This is the top member of a beam balance's stand. Datum: the column's axis, with z = 0 lying 2 mm above the column's end.

- Column: tube 20 x 15 mm (20 along x), pulled against the arm with 2500 N by an M5 rod on the axis that ends at z = 5.5.
- Pivot line: along y at x = -75, z = 58, loaded with 9 N. Two agates, 10 h8 wide and 3.5 long, reach 3 below and 1 above it. Outside each lies a 0.5 mm plate, outer face at y = ±15. They may let the beam turn 0.25° about the vertical. The beam between them is 12 wide. Its knife, 3 thick, 4.5 high and 28.4 long, drops in from above and stands edge down on the pivot line.
- Covers: 19.2 wide inside, top at z = 66, M2 screw at z = 41.5.
- Damper housing: 10.4 mm groove, seated at x = 178.5; M3 countersunk screws at z = 47.6 and 59.6.

Stay below z = 18 from x = -55 to 170. We need 20,000 a year.

The shape is a long bar with a fork at one end and a post at the other, so I die-cast it in aluminium A380 on its side. One slide forms the fork's gap, another the hollows underneath.

The bar is 10 mm wide and 12.5 deep, with side walls of 2.2 mm, a 2.5 mm top and cross ribs. The fork flares to 30 mm across to carry the agates.

Cast seats have draft and would let the beam skew. One broach stroke through both posts cuts them 10.04 mm wide. The play of 0.02 mm a side, over 25.5 mm between the stones, allows 0.09°, or 0.14° with the smallest h8 stone.

Under the bar, a socket of 20.8 x 15.8 mm takes 4.5 mm of the column. The M5 thread holds 7.5 mm of rod: 2500 N on about 94 mm² of thread is 27 MPa. The post is 5.5 mm thick, countersunk from behind for the housing's screws.

The model, in CadQuery:

```python
"""Support arm."""

from math import atan2, cos, radians, sin, tan
import cadquery as cq

FULCRUM_X = -75
EDGE_Z = 269
WALL, DRAFT = 2.5, 1.5
COLUMN = (20, 15)
COLUMN_Z = (123.5, 209)
ROD_D = 5
ROD_PITCH = 0.8
ROD_TAP = 8.5
ARM_Z, BAR_H, BAR_HALF, POST_X, POST_H = 211, 12.5, 5, (178.5, 184), 66
ARM = [(-70, 0), (180, 0), (187.5, 2), (187.5, 17), (186.5, 30.5), (POST_X[1], 32), (POST_X[1], POST_H),
       (POST_X[0], POST_H), (POST_X[0], 42), (175.5, BAR_H), (-70, BAR_H)]
ARM_BAYS = [(-78, -41), (-39, -13.5), (13.5, 48), (50, 92), (94, 134), (136, 176)]
SOCKET, SOCKET_H = (25.5, 20), 6.5
FORK_W = 19.4
FORK_HALF = 15
FORK_GAP = 9.3
FORK_TOP = 8
AGATE_W, AGATE_L, AGATE_UNDER, AGATE_V, AGATE_PLAY, PLATE_T = 10, 3.5, 3, 1, 0.2, 0.5
SEAT, SEAT_STOCK = (AGATE_W + 0.04, 2.6), 0.3  # broached through both fulcrum posts, +-0.01 wide: it sets the beam's heading
COVER_UP = 24.5
EDGE_RISE = 0.4  # the pivot line over the damper housing's middle, from which LOOP_SCREWS are measured
LOOP_SCREWS = (-10, 2)


def slope(angle):
    return tan(radians(angle))


def rect(x0, x1, y0, y1):
    return [(x0, y0), (x1, y0), (x1, y1), (x0, y1)]


def centred(width, height):
    return rect(-width / 2, width / 2, -height / 2, height / 2)


def both_sides(points):
    """An outline from its half on the +x side."""
    return points + [(-x, y) for x, y in reversed(points)]


def inset(points, distance):
    """A counterclockwise outline moved inwards, with its corners kept sharp."""
    moved = []
    for i, (x, y) in enumerate(points):
        (xa, ya), (xb, yb) = points[i - 1], points[(i + 1) % len(points)]
        a, b = atan2(y - ya, x - xa), atan2(yb - y, xb - x)
        reach = distance / cos((b - a) / 2)
        moved.append((x - reach * sin((a + b) / 2), y + reach * cos((a + b) / 2)))
    return moved


def drafted(plane, points, height, taper=DRAFT):
    """An outline on a plane, extruded so that it narrows away from the plane."""
    return plane.polyline(points).close().extrude(height, taper=taper)


def prism(plane, points, half):
    """An outline on a plane, extruded straight to both sides."""
    return plane.workplane(offset=-half).polyline(points).close().extrude(2 * half)


def core(x0, x1, z, height, taper=2, tip=0.8):
    """A hollow with round corners that narrows upwards from z; tip rounds the far edges."""
    return (
        cq.Workplane("XY", origin=((x0 + x1) / 2, 0, z))
        .sketch().rect(x1 - x0, 2 * (BAR_HALF - 2.2)).vertices().fillet(1.5).finalize()
        .extrude(height, taper=taper)
        .faces(">Z").edges().fillet(tip)
    )


def tapped(at, diameter, pitch, depth):
    """A blind thread upwards, drilled three pitches deeper, with its drill point."""
    r, drilled = (diameter - pitch) / 2, depth + 3 * pitch
    return (
        cq.Workplane("XZ", origin=at)
        .polyline([(0, -1), (diameter / 2, -1), (diameter / 2, depth), (r, depth),
                   (r, drilled), (0, drilled + r / slope(59))])
        .close()
        .revolve(360, (0, 0, 0), (0, 1, 0))
    )


def bearing_seats():
    """In both posts: the knife's slot, and the seat of an agate and its friction plate."""
    half = AGATE_W / 2 + AGATE_PLAY
    floor = AGATE_UNDER + (PLATE_T + AGATE_L / 2) * slope(1)
    face = (0, FORK_HALF, 0)
    slot = drafted(cq.Workplane("XZ", origin=face), rect(-2.6, 2.6, -1.5, FORK_TOP + 1), 7)
    seat = drafted(cq.Workplane("XZ", origin=face), rect(-half, half, -floor, AGATE_V + AGATE_PLAY + 0.1),
                   PLATE_T + AGATE_L + AGATE_PLAY, 1)
    return slot.union(seat).mirror("XZ", union=True)


def fulcrum_seats():
    """As cast: two pads stand in beside each agate, and a window runs on through the post for the broach."""
    back = FORK_HALF - PLATE_T - AGATE_L - AGATE_PLAY
    x, z = (size / 2 - SEAT_STOCK for size in SEAT)
    seats = bearing_seats()
    for x0, x1 in (x, AGATE_W), (-AGATE_W, -x):
        pad = drafted(cq.Workplane("XZ", origin=(0, -back, 0)), rect(x0, x1, -z, SEAT[1]), AGATE_L - AGATE_PLAY)
        seats = seats.cut(pad).cut(pad.mirror("XZ"))
    window = drafted(cq.Workplane("XZ", origin=(0, back, 0)), centred(2 * x, 2 * z), 2)
    return seats.union(window).union(window.mirror("XZ"))


def fork_gap():
    top = EDGE_Z - ARM_Z + FORK_TOP
    half = [(6, BAR_H), (FORK_GAP - (top - 17) * slope(0.8), 17), (FORK_GAP, top), (FORK_GAP, top + 1)]
    return prism(cq.Workplane("YZ", origin=(FULCRUM_X, 0, 0)), both_sides(half), FORK_W / 2 + 1)


def arm_cores():
    """The hollows under the arm: bays between ribs, the post's core and the column's socket."""
    seat = COLUMN_Z[1] - ARM_Z
    cores = [core(x0, x1, -1, BAR_H - WALL + 1) for x0, x1 in ARM_BAYS]
    cores.append(core(178, 185, -1, 23, taper=1.8, tip=0.6))
    cores.append(drafted(cq.Workplane("XY", origin=(0, 0, -SOCKET_H)),
                         centred(COLUMN[0] + 0.8, COLUMN[1] + 0.8), SOCKET_H + seat))
    for x in -7.2, 7.2:
        cores.append(core(x - 2.5, x + 2.5, seat, BAR_H - WALL - seat))
    cores.append(cq.Workplane(obj=cq.Solid.makeCone(1.9, 1.5, 9, cq.Vector(0, 0, seat), cq.Vector(0, 0, 1))))
    return cores


def arm_bar():
    """The arm's outline, drafted to both sides of its middle plane, with round far edges."""
    near = [cq.Vector(x, 0, z) for x, z in ARM]
    far = [cq.Vector(x, -BAR_HALF, z) for x, z in inset(ARM, BAR_HALF * slope(DRAFT))]
    sides = [[near[i - 1], near[i], far[i], far[i - 1]] for i in range(len(ARM))]
    faces = [cq.Face.makeFromWires(cq.Wire.makePolygon(corners, close=True)) for corners in [near, far] + sides]
    half = cq.Workplane(obj=cq.Solid.makeSolid(cq.Shell.makeShell(faces)))
    return half.faces("<Y").edges().fillet(0.6).mirror("XZ", union=True)


def arm_casting():
    edge, x0, x1 = EDGE_Z - ARM_Z, FULCRUM_X - FORK_W / 2, FULCRUM_X + FORK_W / 2
    fork = (
        cq.Workplane("XZ")
        .moveTo(x0 + 11, 0)
        .lineTo(x1, 0)
        .lineTo(x1, edge + FORK_TOP)
        .lineTo(x0, edge + FORK_TOP)
        .lineTo(x0, 11)
        .tangentArcPoint((11, -11))
        .close()
        .extrude(FORK_HALF, taper=DRAFT)
        .mirror("XZ", union=True)
        .intersect(prism(cq.Workplane("YZ"),
                         both_sides([(BAR_HALF, -1), (BAR_HALF, 1), (FORK_HALF, 16), (FORK_HALF, 70)]), 100))
    )
    x, y = SOCKET[0] / 2, SOCKET[1] / 2
    socket = (
        drafted(cq.Workplane("XZ"), both_sides([(x, -SOCKET_H), (x, 0.3), (x - 5, 6.5)]), y)
        .mirror("XZ", union=True)
        .intersect(prism(cq.Workplane("YZ"), both_sides([(y, -SOCKET_H - 1), (y, -0.5), (BAR_HALF - 0.5, 7)]), 20))
    )
    arm = arm_bar().union(fork).union(socket).cut(fork_gap())
    for hollow in arm_cores():
        arm = arm.cut(hollow)
    return arm.cut(fulcrum_seats().translate((FULCRUM_X, 0, edge)))


edge = EDGE_Z - ARM_Z
arm = (
    arm_casting()
    .cut(prism(cq.Workplane("XZ", origin=(FULCRUM_X, 0, edge)), centred(*SEAT), FORK_HALF + 1))
    .cut(tapped((0, 0, COLUMN_Z[1] - ARM_Z), ROD_D, ROD_PITCH, ROD_TAP))
    .cut(cq.Workplane("XZ", origin=(FULCRUM_X, FORK_HALF, edge + FORK_TOP - COVER_UP)).circle(1).extrude(2 * FORK_HALF))
)
arm = (
    arm.copyWorkplane(cq.Workplane("YZ", origin=(POST_X[1], 0, edge - EDGE_RISE)))
    .pushPoints([(0, z) for z in LOOP_SCREWS])
    .cskHole(2 * 1.7, 2 * 3.4, 90, 7)
)

result = arm
```
